- 1,000 a year; the pressure tube of a small air cylinder, which is never reopened.
- Datum: front end of the finished tube, distances rearward.
- Head and cap have 19.02 mm spigots, with retaining grooves 17.8 across from 0 to 2.0 and from 71.0 to 73.0. An O-ring of 19.55 free diameter sits on each spigot.
- The piston, 18.85 across, runs between 8.6 and 64.7 on rubber lips made for a 19.05 bore; free, they measure 19.35.
- A magnet in the piston must be sensed from outside.
- Band clamps for 16 to 25 mm grip the outside.
- Pressure 17 bar; end load 485 N. Oil mist, up to 50 °C.

Sensing through the wall rules out magnetic steel, and rolling the ends needs a ductile metal. Drawn 304 tube does both. It is cut to length, honed inside and polished outside.

The bore is 19.05 mm and the wall 0.635. At 17 bar the hoop stress is 1.7 x 19.05 / 1.27 = 25.5 N/mm².

Each end is rolled down to 17.8 inside over its last 2 mm, and so locks into the groove of head or cap. That needs no thread, for which this wall has no depth.

Before rolling, the mouths open at 15° to 19.85. They pass over the O-rings and the piston's lips without cutting them. These lead-ins thin the very edge to about 0.24 mm. It lies outside the O-rings, so it sees no pressure from within. The joint still needs a pressure test.

The model, in CadQuery:

```python
"""Cylinder tube. As rolled shut; the lead-ins thin the wall toward each end."""

from math import radians, tan
import cadquery as cq

IN = 25.4
BORE = 3 / 4 * IN
RAMP = tan(radians(15))  # slope of every lead-in that a seal passes
TUBE_D, TUBE_L = 0.8 * IN, 73.0
TUBE_WALL = (TUBE_D - BORE) / 2
ROLL_D = 17.8
ROLL_W = 2.0
TUBE_RAMP = 0.4  # before rolling, each mouth opens by this a side, to 19.85: over O-rings of 19.55 and piston lips of 19.35


def half_section(*points):
    """A turned outline from (radius, z) points."""
    return cq.Workplane("XZ").polyline(points).close()


inside = [(ROLL_D / 2, 0), (ROLL_D / 2, ROLL_W / 2), (BORE / 2, ROLL_W)]
outside = [(r + TUBE_WALL - max(TUBE_RAMP - z * RAMP, 0), z) for r, z in inside]
end = [*reversed(inside), *outside]
tube = half_section(*end, *((r, TUBE_L - z) for r, z in reversed(end))).revolve(
    360, (0, 0, 0), (0, 1, 0)
)

result = tube
```
